This is the foot at each end of a desk riser's base; one piece should serve both ends. Measure from the middle of its length, plus toward the user.

Two 20 × 20 mm steel rails, lying 5 to 25 mm above the desk, meet its inner face at −189 and +87. Rubber pads, 20 mm across and 5 mm thick, go under it at −188 and +186. At the right-hand end two pivot brackets, 20 mm high, join the inner face at −125 and +23, with their pins 17 mm out from that face. One bracket can bring 263 N down.

Plastic covers rest on top. Their screw bosses are on the centreline at −160, −30, +65 and +155, for 3.5 × 9.5 mm tapping screws with 6.6 mm heads, driven from below. Inside, the covers leave 17 mm either side of the centreline, from −201 to +203. Dry indoor use; 60,000 a year.

The rails and pads fix the height at 20 mm. A closed section suits the job, because the brackets load it off to one side and twist it. I use stock box tube, 30 × 20 × 1 mm in S355, sawn to 400 mm, welded and powder coated. At 30 mm wide it gives the pads 5 mm to spare on each side and still clears the covers.

With 263 N at +23 and the pads 374 mm apart, the moment is 263 × 163 × 211 / 374 = 24 N m. The section has about 600 mm³, so it sees 40 MPa. The thin wall matters more at the welds than in the span.

A 9.5 mm screw can't reach through 20 mm of tube, so its head has to sit inside, against the top wall. Each screw gets a 4 mm hole above and an 8 mm hole below, which lets head and driver through. The holes are on the centreline, so the piece fits either end.

CAD program (FreeCAD, mm):

```python
"""End member."""

import FreeCAD as App
import Part
from FreeCAD import Vector

TUBE = 20
TUBE_R = 2.5
BASE_WALL = 1
END_W, END_L, END_Y = 30, 400, 10
COVER_SCREW_YS = (-150, -20, 75, 165)
COVER_SCREW_HOLE = 4
DRIVER_HOLE = 8


def rounded_bar(width, height, length, radius):
    """Centred bar along y with rounded long edges."""
    bar = Part.makeBox(width, length, height, Vector(-width / 2, -length / 2, -height / 2))
    long_edges = [e for e in bar.Edges if abs(e.tangentAt(e.FirstParameter).y) > 0.99]
    return bar.makeFillet(radius, long_edges)


def box_tube(width, height, wall, length):
    """Rectangular tube along y."""
    bore = rounded_bar(width - 2 * wall, height - 2 * wall, length, TUBE_R - wall)
    return rounded_bar(width, height, length, TUBE_R).cut(bore)


member = box_tube(END_W, TUBE, BASE_WALL, END_L)
for side, diameter in ((1, COVER_SCREW_HOLE), (-1, DRIVER_HOLE)):
    for y in COVER_SCREW_YS:
        hole = Part.makeCylinder(diameter / 2, TUBE, Vector(0, y - END_Y, 0), Vector(0, 0, side))
        member = member.cut(hole)

result = member
Part.show(result)
```
